Cover for a flight controller in a drone, to be taken off only for repair. Datum: the board's centre, seen from above.
- Board 44 x 54 mm, held at (±18, ±23) by 2.2 mm tapping screws from above, which go on into the lower housing. That housing is 49 x 59 mm at its rim, which ends 0.2 mm below the board's top face.
- Plugs go in from above. Two rows are centred on x = ±17.5, within 7 x 35 mm each; two more on y = ±22.5, within 22 x 7 mm.
- An upright USB socket at (10, 1.5) needs 4 x 9 mm.
- A lamp at (0, -12) must be seen, and a button at (-9.5, 13) pressed with a pin.
- A barometer on the board needs outside air. Other parts stand under 3 mm high.
- Daylight, damp; 10,000 a year.

All plugs must come out with the cover on, so the lid is mostly a frame round openings. I mould it in ASA for the daylight: a shallow cup 4.5 mm high with 1.5 mm walls, which leaves 3 mm over the board. Its rim is 49 x 59 mm, to match the lower half.

Two openings of 7.4 x 36 mm clear the side rows, and two of 22.6 x 7.4 mm the end sockets. One opening for each row is simpler in the mould than one for each plug. The USB socket gets its own, 4.4 x 9.4 mm. This opening and the two for the end sockets have corner radii of 0.3 mm. The side rows' 1 mm would cut into the corners of the USB socket's 4 x 9 mm by 0.13 mm, and into those of the end sockets' 22 x 7 mm by 0.06 mm. Two 2.5 mm holes serve lamp and button, and also let air in to the barometer.

Four bosses reach down level with the rim. Because the lower rim ends 0.2 mm below the board's top, the bosses press on the board first and clamp it. Their 2.4 mm holes let the screws pass freely, so the thread pulls only in the lower housing.

CAD program (build123d, mm):

```python
"""Controller lid. Drawn open side up, turned over about y: x here is minus the board's x."""

import math
from build123d import *

DRAFT = 1  # degrees, on mouldings
FC_HOLES = [(x, y) for x in (-18, 18) for y in (-23, 23)]
FC_HEADER_X = 17.5
FC_SOCKET_Y = 22.5
FC_USB, FC_BUTTON, FC_LED = (10, 1.5), (-9.5, 13), (0, -12)
CASE_W = 49
CASE_L = 59
CASE_WALL = 1.5
CASE_R = 4
CASE_BOSS_D = 5
LID_H = 4.5
CASE_FILLET = 0.8
DOWN = (Align.CENTER, Align.CENTER, Align.MAX)


def lean(depth, draft=DRAFT):
    return depth * math.tan(math.radians(draft))


def outline(corners):
    """A face from corners (x, y) or (x, y, radius)."""
    points, arcs = [Vector(c[0], c[1]) for c in corners], []
    for k, corner in enumerate(corners):
        here, radius = points[k], corner[2] if len(corner) > 2 else 0
        back, on = (points[k - 1] - here).normalized(), (points[(k + 1) % len(points)] - here).normalized()
        half = math.radians(back.get_angle(on)) / 2
        if radius:
            reach = radius / math.tan(half)
            arcs.append((here + back * reach, here + (back + on).normalized() * (radius / math.sin(half) - radius), here + on * reach))
        else:
            arcs.append((here, None, here))
    edges = []
    for (start, middle, end), following in zip(arcs, arcs[1:] + arcs[:1]):
        if middle is not None:
            edges.append(Edge.make_three_point_arc(start, middle, end))
        if (following[0] - end).length > 1e-6:
            edges.append(Edge.make_line(end, following[0]))
    face = Face(Wire(edges))
    return face if face.normal_at().Z > 0 else outline(corners[::-1])


def oblong(x, y, length, width, radius):
    return [(x + a * length / 2, y + b * width / 2, radius) for a, b in ((-1, -1), (1, -1), (1, 1), (-1, 1))]


def case_shell(height):
    """A drafted cup, its floor on z = 0 and its rim at full size."""
    rim = Plane.XY.offset(height)
    with BuildPart() as cup:
        extrude(rim * outline(oblong(0, 0, CASE_W, CASE_L, CASE_R)), -height, taper=DRAFT)
        fillet(cup.edges().group_by(Axis.Z)[0], CASE_FILLET + CASE_WALL)
        extrude(rim * outline(oblong(0, 0, CASE_W - 2 * CASE_WALL, CASE_L - 2 * CASE_WALL, CASE_R - CASE_WALL)), CASE_WALL - height, taper=DRAFT, mode=Mode.SUBTRACT)
        fillet(cup.faces().filter_by(Plane.XY).sort_by(Axis.Z)[1].edges(), CASE_FILLET)
    return cup.part


def boss_feet(cup):
    return [edge for wire in cup.faces().filter_by(Plane.XY).sort_by(Axis.Z)[1].inner_wires() for edge in wire.edges()]


with BuildPart() as lid:
    add(case_shell(LID_H))
    with Locations(*[(x, y, LID_H) for x, y in FC_HOLES]):
        Cone(CASE_BOSS_D / 2 + lean(LID_H), CASE_BOSS_D / 2, LID_H - 1, align=DOWN)
        fillet(boss_feet(lid), CASE_FILLET)
        Cone(2.4 / 2, 2.4 / 2 + lean(LID_H), LID_H, align=DOWN, mode=Mode.SUBTRACT)
    with BuildSketch():
        with GridLocations(2 * FC_HEADER_X, 0, 2, 1):  # latching plugs
            RectangleRounded(7.4, 36, 1)
        with GridLocations(0, 2 * FC_SOCKET_Y, 1, 2):
            RectangleRounded(22.6, 7.4, 0.3)  # small radii here and at the USB socket keep the corners clear
        with Locations((-FC_USB[0], FC_USB[1])):  # micro USB socket
            RectangleRounded(4.4, 9.4, 0.3)
        with Locations(*[(-x, y) for x, y in (FC_LED, FC_BUTTON)]):  # lamp and boot button, and air for the barometer
            Circle(1.25)
    extrude(amount=CASE_WALL, mode=Mode.SUBTRACT)

result = lid.part
```
